- The movable nut for a motor's four screws. It lets a belt be tightened by lifting the motor.
- Datum: the driven pulley's axis; the motor's axis is at (0, 80).
- Four M5 screws on a 75 mm circle, at 45 degrees, come from the front.
- The motor's 42 mm pulley passes through the part.
- An eccentric disc of 12 mm, 2 mm off its pivot, lifts the part by 4 mm over half a turn. The pivot is at (-1, 33).
- It slides in a pocket, cut to suit, in a plate 75 mm wide. The pocket may be 5.3 mm deep. Below y = 35, screw heads leave only 25 mm of width.
- Load on the eccentric: 320 N of belt and 25 N of motor.
- Dusty air, rarely moved.
- Yearly need: 400.

Five millimetres is all the depth there is, and four M5 threads must hold in it. Mild steel does that better than aluminium. The shape is flat, so it is laser-cut from S235 sheet, tapped and plated.

The body is a 62 mm square round the motor's axis, which leaves 2 mm of steel outside the threads. A 46 mm hole passes the pulley.

A tongue 21 mm wide reaches down to the eccentric, between the screw heads. Its slot is 12.3 mm high and 14.3 mm long. The height fits the 12 mm disc closely, so turning it lifts the plate. The extra 2 mm of length takes the disc's sideways swing of 1 mm each way. About 4 mm of steel closes the slot below. All outline corners have a 4 mm radius, which the milled pocket can match.

The model, in FreeCAD:

```python
"""Nut plate. The motor screws to it through slots in the plate that has its pocket; the eccentric lifts both, and keeps them up."""

import math
import FreeCAD as App
import Part
from FreeCAD import Vector


def polar(circle, angles):
    return [(circle / 2 * math.cos(math.radians(a)), circle / 2 * math.sin(math.radians(a))) for a in angles]


# Servo flanges and shaft ends as in IEC 60072: pilot 60, circle 75, shaft 14 x 30 (70 class)
MOTOR_CIRCLE, MOTOR_SCREW = 75, 5
BELT_CENTRES = 80
MOTOR_SLOTS = [(x, y + BELT_CENTRES) for x, y in polar(MOTOR_CIRCLE, (45, 135, 225, 315))]
PULLEY_HOLE = 46
TENSION_TRAVEL = 4  # the motor slides to tighten the belt
NUT_PLATE, NUT_PLATE_THICKNESS, NUT_PLATE_CORNER, NUT_PLATE_PLAY = 62, 5, 4, 0.3  # it carries the motor's four threads and slides with it
YOKE_AT, YOKE_WIDTH, YOKE_RIM = 33, 21, 4  # the tongue of the nut plate that the eccentric runs in, above the driven pulley's axis
ECCENTRIC = 12
THROW = TENSION_TRAVEL / 2


def nut_plate_blank():
    """A square round the motor's axis, with a tongue down to the eccentric."""
    foot = YOKE_AT - ECCENTRIC / 2 - YOKE_RIM
    square = Part.makeBox(NUT_PLATE, NUT_PLATE, NUT_PLATE_THICKNESS,
                          Vector(-NUT_PLATE / 2, BELT_CENTRES - NUT_PLATE / 2, 0))
    tongue = Part.makeBox(YOKE_WIDTH, BELT_CENTRES - foot, NUT_PLATE_THICKNESS,
                          Vector(-YOKE_WIDTH / 2, foot, 0))
    blank = square.fuse(tongue).removeSplitter()
    corners = [e for e in blank.Edges if e.BoundBox.ZLength > NUT_PLATE_THICKNESS / 2]
    return blank.makeFillet(NUT_PLATE_CORNER, corners)


def yoke_slot():
    x, r = THROW / 2, (ECCENTRIC + NUT_PLATE_PLAY) / 2
    low, high = YOKE_AT - r, YOKE_AT + r
    slot = Part.Wire([
        Part.LineSegment(Vector(-x, low, 0), Vector(x, low, 0)).toShape(),
        Part.Arc(Vector(x, low, 0), Vector(x + r, YOKE_AT, 0), Vector(x, high, 0)).toShape(),
        Part.LineSegment(Vector(x, high, 0), Vector(-x, high, 0)).toShape(),
        Part.Arc(Vector(-x, high, 0), Vector(-x - r, YOKE_AT, 0), Vector(-x, low, 0)).toShape(),
    ])
    return Part.Face(slot).extrude(Vector(0, 0, NUT_PLATE_THICKNESS))


plate = nut_plate_blank()
plate = plate.cut(yoke_slot())
plate = plate.cut(Part.makeCylinder(PULLEY_HOLE / 2, NUT_PLATE_THICKNESS, Vector(0, BELT_CENTRES, 0)))
for x, y in MOTOR_SLOTS:
    plate = plate.cut(Part.makeCylinder(MOTOR_SCREW / 2, NUT_PLATE_THICKNESS, Vector(x, y, 0)))

result = plate
Part.show(result)
```
